A pull-out trolley brings paper rolls to a foil winding machine. This upright plate stands across the trolley's channel and carries one end of the roll's shaft.

Datum: the channel's centre line and inside floor. Forward means toward the coil.

- Channel: 15 mm steel, 370 mm wide inside, bend radius 24 mm inside, flanges 105 mm high.
- Shaft's bearing block, 84 mm square, on the inner face: centre 15 mm forward, 470 mm up.
- Cable chain's arm on the outer face: from 30 mm rearward to the plate's edge, 159–169 mm up.
- A second trolley slides past, above and behind. Its edge is level at 767 mm up until 73 mm forward, slopes to 207 mm rearward at 547 mm up, then drops. Corner radii: 30 and 90 mm.
- Load from the roll: 0.4 kN, 8 mm off the inner face.
- A crane sling must hold near the top.
- Eight a year, indoors.

Strength does not decide this plate. Four windows leave 224 mm of its foot, where 400 N × 15.5 mm over 224 × 15² / 6 mm³ gives a bending stress of 0.7 MPa. I made it 15 mm thick like the channel, so the weld joins equal thicknesses. S235 welds readily, and laser cutting gives the whole outline without tooling for eight a year.

The foot is 368 mm wide, which leaves 1 mm a side for the weld to bridge. At 370 mm, exactly the channel's inside width, it would have no play, and a channel folded slightly narrow would not let it in. Its 25 mm corners clear the channel's 24 mm bends. The shoulders start 110 mm up, 5 mm above the flanges, so the plate stands on the channel's floor.

The second trolley shapes the top and rear. The top lies 755 mm up and the rear edge 195 mm back, with a slope between them, which leaves at least 12 mm all along. 

The bearing block and the chain's arm are welded to plain faces, so nothing is drilled or tapped. A 40 mm hole 700 mm up takes the sling.

The part in OpenSCAD (millimetres):

```openscad
// Front trolley back, drawn where it stands in the machine: x runs rearward from the coil's axis, z up from the workshop floor.
// The channel's centre line is at x = 1505 and its inside floor at z = 250. The plate's inner face lies on y = 0.

$fn = 96;

BASE_TOP = 170;
RUNNER_H = 45;  // height of the size 30 runner
TROLLEY_X = 1505;
TROLLEY_PAD_T = 20;
TROLLEY_Z = BASE_TOP + TROLLEY_PAD_T + RUNNER_H;
TROLLEY_W = 400;
TROLLEY_T = 15;
TROLLEY_FLOOR = TROLLEY_Z + TROLLEY_T;
TROLLEY_INNER = TROLLEY_W / 2 - TROLLEY_T;
FOOT_PLAY = 1;  // each side, for a channel folded slightly narrow; the weld bridges it
FOOT_HALF = TROLLEY_INNER - FOOT_PLAY;
TROLLEY_TOP = [[1700, 360], [1700, 790, 80], [1425, 1005, 30], [1168, 1005, 20], [1168, 480, 20], [1300, 360]];

function spot(c) = [c[0], c[1]];
function unit(v) = v / norm(v);

// Points of the arc that rounds a corner between its two neighbours.
function arc(before, corner, after, r) =
    let (
        a = unit(before - corner),
        b = unit(after - corner),
        half = acos(a * b) / 2,
        centre = corner + unit(a + b) * r / sin(half),
        from = corner + a * r / tan(half) - centre,
        start = atan2(from[1], from[0]),
        turn = (a[0] * b[1] - a[1] * b[0] < 0 ? 1 : -1) * (180 - 2 * half),
        steps = ceil($fn * abs(turn) / 360)
    )
    [for (i = [0 : steps]) centre + r * [cos(start + turn * i / steps), sin(start + turn * i / steps)]];

// A polygon; a third number rounds that corner.
module rounded(corners) {
    n = len(corners);
    polygon([
        for (k = [0 : n - 1])
            let (c = corners[k])
            for (p = len(c) < 3
                ? [c]
                : arc(spot(corners[(k + n - 1) % n]), spot(c), spot(corners[(k + 1) % n]), c[2]))
                p
    ]);
}

module rect(us, vs, radius) {
    translate([us[0] + radius, vs[0] + radius])
        offset(r = radius)
            square([us[1] - us[0] - 2 * radius, vs[1] - vs[0] - 2 * radius]);
}

module trolley_wall() {
    x = TROLLEY_X;
    difference() {
        rounded(concat(
            [[x - FOOT_HALF, 360], [x - FOOT_HALF, TROLLEY_FLOOR, 25],
             [x + FOOT_HALF, TROLLEY_FLOOR, 25], [x + FOOT_HALF, 360]],
            TROLLEY_TOP));
        for (u = [-120, -40, 40, 120])
            rect([x + u - 18, x + u + 18], [325, 385], 10);
    }
}

translate([0, TROLLEY_T, 0])
    rotate([90, 0, 0])
        linear_extrude(height = TROLLEY_T)
            difference() {
                trolley_wall();
                translate([1380, 950]) circle(d = 40);  // for a sling
            }
```
